- Job: drum wall of a 15 kg potato peeler, leaning 6° toward the outlet, with a wet chamber above and a dry drive room below. 300 a year.
- Heights start 4 mm above the base pan's floor; angles start at the lid hinge.
- Pan: 477 mm inside, corner radius 8; M6 screws at height 17, at 45° and every 90°.
- Disc: 460 mm across, 3 to 6 mm from a 2 mm abrasive coat. Its face is at 526.
- Outlet at 180° for 90 mm potatoes, under a door spanning 40° and heights 514 to 666.
- Drive beam: M6 at -49.5°, -20.5°, 130.5° and 159.5°, height 343.
- Service opening at 58°, under a cover spanning 81° and heights 73 to 467.
- M20 glands (angle/height): -42/93, -153/383, 115/93, 0/288, 120/300.
- Cap 42 mm: -92/375. Earth stud M5: 115/170. G3/8 water: -34/668; 10 mm pipe: 0/140.
- Lid closes on the rim at 764.
- Load: batch flung outward, 3.4 kN at most, spread round heights 526 to 745.

The disc sets the radius: 230 mm, a 4.5 mm gap, 2 mm of abrasive and 1.5 mm of sheet make 238 mm outside.

The flung batch presses with 3,400 N / (2π x 0.2345 x 0.219 m²) = 10.5 kPa. In 1.5 mm sheet that is a hoop stress of under 2 MPa, so thicker sheet would only add weight. I use 304 for the wet food side.

Every opening is laser-cut in the flat, and the sheet is then rolled and seam-welded. The seam lies at 147°, between the beam's screws and clear of the outlet.

The outlet spans 35° by 129 mm, about 145 mm along the wall, and starts level with the disc's face so that nothing catches on a sill. The service opening spans 70° by 350 mm, which leaves a border for the cover's gasket and ten screws. Both have rounded corners. The pan screws get 8.7 mm holes for clinch nuts, so that nobody has to hold a nut inside.

CAD program (OpenSCAD, mm):

```openscad
// Shell.

$fn = 96;

R = 238;
SHEET = 1.5;
SHELL_TOP = 764;
SEAM = 147;  // the seam lies 33° from the outlet's middle
PAN_BEND = 8;
PAN_PLAY = 0.5;
PAN_FLOOR = -4;
SHELL_FOOT = PAN_FLOOR + PAN_BEND - sqrt(pow(PAN_BEND, 2) - pow(PAN_BEND - PAN_PLAY, 2));
PAN_SCREWS = [for (k = [0:3]) [45 + 90 * k, 17]];
WINDOW_ARC = 35;
WINDOW_Z = [526, 655];
WINDOW_CORNER = 10;
CAP = [-92, 375];
CAP_HOLE = 42;
PLUG = [-42, 93];
CONTROL_GLAND = [-153, 383];
CONDUIT = [0, 288];
FLUSH = [0, 140];
INLET = [-34, 668];
MAINS_GLAND = [115, 93];
DOOR_GLAND = [120, 300];
SHELL_EARTH = [115, 170];
RINSE_D = 10;
HATCH_ANGLE = 58;
HATCH_ARC = 70;
HATCH_Z = [95, 445];
HATCH_CORNER = 15;
HATCH_LAP = 22;
COVER_ARC = HATCH_ARC + 2 * HATCH_LAP / R * 180 / PI;
HATCH_ROWS = [for (k = [0:3]) HATCH_Z[0] - HATCH_LAP / 2 + k * (HATCH_Z[1] - HATCH_Z[0] + HATCH_LAP) / 3];
HATCH_SCREWS = [
    for (s = [-1:1], k = s == 0 ? [0, 3] : [0, 1, 2, 3])
        [HATCH_ANGLE + s * (HATCH_ARC + COVER_ARC) / 4, HATCH_ROWS[k]]
];
DRIVE_ANGLE = -35;
EAR_ANGLE = 14.5;
EAR_Z = 343;
EARS = [for (end = [0, 180], side = [-1, 1]) end + side * EAR_ANGLE];
PORTS = [PLUG, CONTROL_GLAND, MAINS_GLAND, CONDUIT, DOOR_GLAND];
SHELL_HOLES = concat(
    [for (at = PAN_SCREWS) [at[0], at[1], 8.7]],
    [for (a = EARS) [DRIVE_ANGLE + a, EAR_Z, 6.6]],
    [for (at = PORTS) [at[0], at[1], 20.5]],
    [for (at = HATCH_SCREWS) [at[0], at[1], 6.4]],
    [
        [SHELL_EARTH[0], SHELL_EARTH[1], 5],
        [CAP[0], CAP[1], CAP_HOLE],
        [INLET[0], INLET[1], 17],
        [FLUSH[0], FLUSH[1], RINSE_D + 0.2]
    ]
);

// A place on the drum, with its z pointing outward and its x down.
module wall(angle, z, r = R) {
    rotate([0, 0, angle])
        translate([r, 0, z])
            rotate([0, 90, 0])
                children();
}

// What a rounding takes off a square corner at the origin.
module corner_waste(r) {
    difference() {
        translate([-1, -1]) square(r + 1);
        translate([r, r]) circle(r);
    }
}

// A rolled plate of inside radius r.
module rolled(r, t, heights, middle, arc, corner = 0) {
    rotate([0, 0, middle - arc / 2])
        difference() {
            rotate_extrude(angle = arc, $fn = 360)
                translate([r, heights[0]])
                    square([t, heights[1] - heights[0]]);
            if (corner > 0)
                for (end = [0, 1], top = [0, 1])
                    rotate([0, 0, end * arc])
                        mirror([0, end, 0])
                            translate([r - 1, 0, heights[top]])
                                mirror([0, 0, top])
                                    rotate([90, 0, 90])
                                        linear_extrude(height = t + 2)
                                            corner_waste(corner);
        }
}

module window() {
    rolled(R - 5, 10, WINDOW_Z, 180, WINDOW_ARC, WINDOW_CORNER);
}

module hatchway() {
    rolled(R - 5, 10, HATCH_Z, HATCH_ANGLE, HATCH_ARC, HATCH_CORNER);
}

module shell() {
    difference() {
        rolled(R - SHEET, SHEET, [SHELL_FOOT, SHELL_TOP], SEAM + 180, 360);
        window();
        hatchway();
        for (hole = SHELL_HOLES)
            wall(hole[0], hole[1])
                cylinder(h = 10, d = hole[2], center = true);
    }
}

shell();
```
